This shaft turns at up to 8000 rpm in a servo motor, 20,000 a year, with 4.8 N m peak torque and 145 N across its key. Forward of the mounting face it reaches 20.6 mm and takes a 3/8 inch coupling with a 3/32 inch key centred at 12 mm. Behind the face it carries a 15 x 9 mm bearing from 5.3 mm; a 4 mm balance plate of 17.5 mm bore from 27 mm; magnet rings of 19.5 mm bore from 31 to 107 mm, on an elastic bond of 0.1 mm; a second plate to 111 mm; an 8 x 7 mm bearing from 113.5 mm; and, from 125.5 mm, an encoder hub of 6 mm bore on 7.5 mm, held by an M3 screw. A 200 N push on the front end must not shift the shaft in its bearing.

Heat-treated 42CrMo4 bar is turned, the keyway is milled, and the seats are ground between centres so that they run true together. Both centre holes are tapped M3; the rear one takes the encoder's screw.

The keyway is 2.4 x 14 mm and 1.35 mm deep. A round section inside its floor sees 16 × 4800 / (π × 8.17³) = 45 MPa at peak torque. A 1.5 mm fillet eases the step behind the 9.52 mm end.

The front bearing meets a 17 mm collar from the front, so this bearing resists a push rearward by its fit alone. The journal is therefore 15.008 mm, a firm press.

The magnet seat is 19.3 mm, which leaves the 0.1 mm bond. Each balance plate has its own land of 17.535 mm and stops against the seat. A neck of 11.5 mm backs the rear bearing, and a circlip groove behind it keeps the bearing on its 8.005 mm journal.

The part in FreeCAD (millimetres):

```python
"""Shaft."""

import math
import FreeCAD as App
import Part
from FreeCAD import Vector

LEAD_IN = 0.5
EDGE_BREAK = 0.3
PITCH = {2: 0.4, 2.5: 0.45, 3: 0.5}  # ISO metric coarse
DRILL_POINT = 140
FRONT_BORE = 15
FRONT_W = 9
FRONT_BEARING_AT = -5.3
FRONT_PRESS, REAR_PRESS = 0.008, 0.005  # k5 at the rear; tighter at the front, where the fit alone takes a push on the shaft end
FRONT_JOURNAL = FRONT_BORE + FRONT_PRESS
REAR_BORE = 8
REAR_W = 7
REAR_BEARING_AT = -113.5
REAR_JOURNAL = REAR_BORE + REAR_PRESS
CLIP_GROOVE = 7.6
CLIP_SLOT = 0.9
END_D, END_AT, END_FILLET = 9.52, 20.6, 1.5  # 3/8 inch, less the clearance of a coupling
SHOULDER_AT = 2
KEYWAY_W, KEYWAY_L, KEYWAY_DEEP, KEYWAY_AT = 2.4, 14, 1.35, 12  # ANSI B17.1 keyseat for the 3/32 inch square key of a 3/8 inch hub
CENTRE_THREAD, CENTRE_TAP, CENTRE_DRILL, CENTRE_SINK = 3, 7, 9, 4.2  # both ends
COLLAR_D = 17
BALANCE_BORE, PLATE_PRESS, LAND_LEAD = 17.5, 0.035, 1  # each balance plate has a land of its own
LAND_D = BALANCE_BORE + PLATE_PRESS
NECK_D = 11.5
STUB_D, STUB_L, STUB_AT, STUB_PLAY = 6, 7.5, -125.5, 0.02
ROWS = 4
ROW_L = 19
CORE_AT = -31
MAGNET_BORE, GLUE = 19.5, 0.1  # an elastic bond line: the shaft grows with heat and the rings don't
BALANCE_T = 4
CORE_D = MAGNET_BORE - 2 * GLUE
CORE_REAR_AT = CORE_AT - ROWS * ROW_L


def slope(degrees):
    return math.tan(math.radians(degrees))


def turned(*corners):
    """Revolves an outline of (diameter, z) corners about z."""
    points = [Vector(d / 2, 0, z) for d, z in corners]
    outline = Part.Face(Part.makePolygon(points + [points[0]]))
    return outline.revolve(Vector(0, 0, 0), Vector(0, 0, 1), 360)


def tapped(d, thread, depth):
    """A blind tapped hole from z = 0 down: the thread, the rest of the tap drill, and its point."""
    core = d - PITCH[d]
    return turned((0, 0), (d, 0), (d, -thread), (core, -thread), (core, -depth), (0, -depth - core / 2 / slope(DRILL_POINT / 2)))


def circles_at(body, z):
    return [e for e in body.Edges if isinstance(e.Curve, Part.Circle) and abs(e.Curve.Center.z - z) < 0.01]


def shaft_outline():
    """(diameter, z) from the drive end to the encoder stub."""
    collar, front_land, rear_land = FRONT_BEARING_AT - FRONT_W, CORE_AT + BALANCE_T, CORE_REAR_AT - BALANCE_T
    groove, stub, tail = REAR_BEARING_AT - REAR_W, STUB_D - STUB_PLAY, STUB_AT - STUB_L
    c, e = LEAD_IN, EDGE_BREAK
    return [(END_D - 2 * c, END_AT), (END_D, END_AT - c), (END_D, SHOULDER_AT),
            (FRONT_JOURNAL - 2 * e, SHOULDER_AT), (FRONT_JOURNAL, SHOULDER_AT - e), (FRONT_JOURNAL, collar), (COLLAR_D, collar),
            (COLLAR_D, front_land + LAND_LEAD), (LAND_D, front_land), (LAND_D, CORE_AT), (CORE_D - 2 * e, CORE_AT), (CORE_D, CORE_AT - e),
            (CORE_D, CORE_REAR_AT + e), (CORE_D - 2 * e, CORE_REAR_AT), (LAND_D, CORE_REAR_AT), (LAND_D, rear_land), (COLLAR_D, rear_land - LAND_LEAD),
            (NECK_D, rear_land - LAND_LEAD), (NECK_D, REAR_BEARING_AT),
            (REAR_JOURNAL, REAR_BEARING_AT), (REAR_JOURNAL, groove), (CLIP_GROOVE, groove), (CLIP_GROOVE, groove - CLIP_SLOT), (REAR_JOURNAL, groove - CLIP_SLOT),
            (REAR_JOURNAL, STUB_AT + e), (REAR_JOURNAL - 2 * e, STUB_AT), (stub, STUB_AT), (stub, tail + e), (stub - 2 * e, tail)]


def keyway():
    """The round-ended keyway, from its floor out past the shaft."""
    x, r = END_D / 2 - KEYWAY_DEEP, KEYWAY_W / 2
    low, high = KEYWAY_AT - KEYWAY_L / 2, KEYWAY_AT + KEYWAY_L / 2
    a, b = Vector(x, r, low + r), Vector(x, r, high - r)
    c, d = Vector(x, -r, high - r), Vector(x, -r, low + r)
    outline = Part.Wire([
        Part.LineSegment(a, b).toShape(),
        Part.Arc(b, Vector(x, 0, high), c).toShape(),
        Part.LineSegment(c, d).toShape(),
        Part.Arc(d, Vector(x, 0, low), a).toShape(),
    ])
    return Part.Face(outline).extrude(Vector(KEYWAY_DEEP + 1, 0, 0))


tail = STUB_AT - STUB_L
shaft = turned((0, END_AT), *shaft_outline(), (0, tail))
shaft = shaft.makeFillet(END_FILLET, [min(circles_at(shaft, SHOULDER_AT), key=lambda e: e.Curve.Radius)])

# tapped centre holes with a 60 degree seat for grinding
sink = CENTRE_SINK / 2 / slope(30)
hole = tapped(CENTRE_THREAD, CENTRE_TAP, CENTRE_DRILL)
seat = Part.makeCone(0, CENTRE_SINK / 2, sink, Vector(0, 0, -sink))
for place in (App.Placement(Vector(0, 0, END_AT), App.Rotation()),
              App.Placement(Vector(0, 0, tail), App.Rotation(Vector(1, 0, 0), 180))):
    shaft = shaft.cut(hole.transformed(place.toMatrix()))
    shaft = shaft.cut(seat.transformed(place.toMatrix()))

shaft = shaft.cut(keyway())

result = shaft.removeSplitter()
Part.show(result)
```
